Inside a robot's column, this part joins the lift's guide blocks to a box outside that carries two arms. Datum: the blocks' mounting plane and centre. Four blocks sit at ±66 mm across and ±175 mm in height, each with M8 threads on 40 x 40 mm. The column's wall begins 19 mm ahead and has two upright slots, 26 mm wide, at ±118 mm; inside, ±166 mm is free. The box bolts on there, 37 mm ahead, with M8 at ±125 and ±205 mm height. Behind, a nut yoke takes three M10 at -118 mm across, 56 to 108 mm down, and a buffer bar four M10 on the centre line, ±60 and ±190 mm; each has two 8 mm dowels, the yoke's at -100 mm across, 58 and 106 mm down, the bar's on the centre line at ±20 mm. A cable chain's end is held on the back by two M5 at -152 mm across, 118 and 138 mm down, and limit switches behind look for the part at 146 mm across. At the part's top and bottom, each slot's sealing band takes two M4, 23 mm ahead and 6 mm to either side of the slot's middle. Four cables up to 9 mm thick pass the -118 mm slot, 10 to 80 mm up. Box load: 1.6 kN, 0.9 kN m forward, 0.7 kN m sideways. Forty a year.

The part is a plate inside the column with something narrow that reaches out through each slot. I mill both from one piece of 6061-T6, so no joint lies between the blocks and the box.

The plate is 16 mm thick, which leaves 3 mm to the column's wall. The block screws are sunk 9 mm, so their heads stay below the face with 7 mm of metal under them. It measures 320 x 460 mm and covers all four blocks.

Two ribs, 22 mm wide, pass the 26 mm slots with 2 mm on each side and end 37 mm ahead of the blocks. Eight M8 threads in them hold the box. At 0.9 kN m the outermost screws see about 0.8 kN each.

An oval window of 100 x 14 mm through one rib passes the cables. Close holes for dowels take the thrust of yoke and buffer bar, and their screws clamp. M4 threads in the rib ends hold the slots' sealing bands.

CAD program (CadQuery, mm):

```python
"""Slider. x points ahead, y across and z up; the origin lies 83 mm behind the blocks' mounting plane, level with their centre."""

from itertools import product as combinations
import cadquery as cq

SIDES = (-1, 1)


def grid(*values):
    return list(combinations(*values))


def both(*values):
    return [side * v for v in values for side in SIDES]


PITCH = {3: 0.5, 4: 0.7, 5: 0.8, 6: 1, 8: 1.25, 10: 1.5, 12: 1.75, 16: 2, 20: 2.5}  # ISO metric coarse
TAP_DRILL = {3: 2.5, 4: 3.3, 5: 4.2, 6: 5, 8: 6.8, 10: 8.5, 12: 10.2, 16: 14, 20: 17.5}
CLEARANCE = {3: 3.4, 4: 4.5, 5: 5.5, 6: 6.6, 8: 9, 10: 11, 12: 13.5, 16: 17.5}
COUNTERBORE = {4: 8, 5: 9.5, 6: 11, 8: 14, 10: 17, 12: 20, 16: 26}
DOWEL_EASY = 8.02
RAIL_30 = dict(rail=28, high=26, waist=20.5, top=45, gap=6, width=60, length=97.4, steel=70, holes=40, thread=10)
SEAT_X = 38
LIFT_RAIL_Y = 66
LIFT_BLOCK_Z = 175
SLOT_Y = 118
BAND_SCREWS = grid([106], both(6))
HANDS_Z = 980
SLIDER_X, SLIDER_THICK, SLIDER_HALF, SLIDER_FRONT, SLIDER_BACK, RIB_WIDTH, SLIDER_SINK = SEAT_X + RAIL_30["top"], 16, 230, -164, 156, 22, 9
BOX_X = 120
LIFT_BLOCKS = grid(both(LIFT_RAIL_Y), both(LIFT_BLOCK_Z))
LIFT_BLOCK_SCREWS = [(y + u, z + v) for y, z in LIFT_BLOCKS for u, v in grid(*[both(RAIL_30["holes"] / 2)] * 2)]
BOX_SCREWS = grid(both(SLOT_Y), both(125, 205))
CABLE_WINDOW = (100, 14)
CABLE_WINDOW_Z = 45
YOKE_Z = -120
YOKE_SCREW_ZS = (12, 38, 64)
YOKE_DOWELS = grid([-100], (14, 62))  # the dowels carry the lift's weight into the yoke
STOP_BAR_SCREW_ZS = both(60, 190)
STOP_BAR_DOWEL_ZS = both(20)
LIFT_CHAIN_Y = -152
LIFT_CHAIN_ZS = (1400, HANDS_Z - 150)
CHAIN_SCREW_ZS = (12, 32)


def at_x(x):
    """A sketch on it is drawn in y and z, and extrudes toward +x."""
    return cq.Workplane("YZ", origin=(x, 0, 0))


def holes(body, plane, d, depth, points):
    return body.copyWorkplane(plane).pushPoints(points).hole(d, depth)


def tapped(body, plane, d, depth, points, run_on=3):
    """Blind threads; the tap drill runs some pitches on."""
    body = holes(body, plane, d, depth, points)
    return holes(body, plane, TAP_DRILL[d], depth + run_on * PITCH[d], points)


def counterbored(body, plane, d, sink, depth, points):
    return body.copyWorkplane(plane).pushPoints(points).cboreHole(CLEARANCE[d], COUNTERBORE[d], sink, depth)


face = SLIDER_X + SLIDER_THICK
part = (
    at_x(SLIDER_X)
    .moveTo((SLIDER_FRONT + SLIDER_BACK) / 2, 0)
    .rect(SLIDER_BACK - SLIDER_FRONT, 2 * SLIDER_HALF)
    .extrude(SLIDER_THICK)
)
# the ribs reach through the slots
ribs = at_x(face).pushPoints(grid(both(SLOT_Y), [0])).rect(RIB_WIDTH, 2 * SLIDER_HALF).extrude(BOX_X - face)
part = part.union(ribs)

part = counterbored(part, at_x(face), 8, SLIDER_SINK, SLIDER_THICK, LIFT_BLOCK_SCREWS)
part = counterbored(part, at_x(BOX_X), 10, BOX_X - face, BOX_X - SLIDER_X, [(-SLOT_Y, YOKE_Z + z) for z in YOKE_SCREW_ZS])
part = counterbored(part, at_x(face), 10, 10, SLIDER_THICK, grid([0], STOP_BAR_SCREW_ZS))
part = holes(part, at_x(face), DOWEL_EASY, SLIDER_THICK, [(y, YOKE_Z + z) for y, z in YOKE_DOWELS] + grid([0], STOP_BAR_DOWEL_ZS))
part = tapped(part, at_x(BOX_X), 8, 22, BOX_SCREWS)
part = (
    part.copyWorkplane(at_x(BOX_X))
    .pushPoints([(-SLOT_Y, CABLE_WINDOW_Z)])
    .slot2D(*CABLE_WINDOW, 90)
    .cutBlind(-(BOX_X - SLIDER_X))
)
part = holes(part, at_x(face), 5, SLIDER_THICK, [(LIFT_CHAIN_Y, LIFT_CHAIN_ZS[1] - HANDS_Z + z) for z in CHAIN_SCREW_ZS])
for side in SIDES:
    end = cq.Workplane(cq.Plane(origin=(0, 0, side * SLIDER_HALF), xDir=(1, 0, 0), normal=(0, 0, side)))
    part = tapped(part, end, 4, 10, [(x, y + v) for y in both(SLOT_Y) for x, v in BAND_SCREWS])

result = part
```
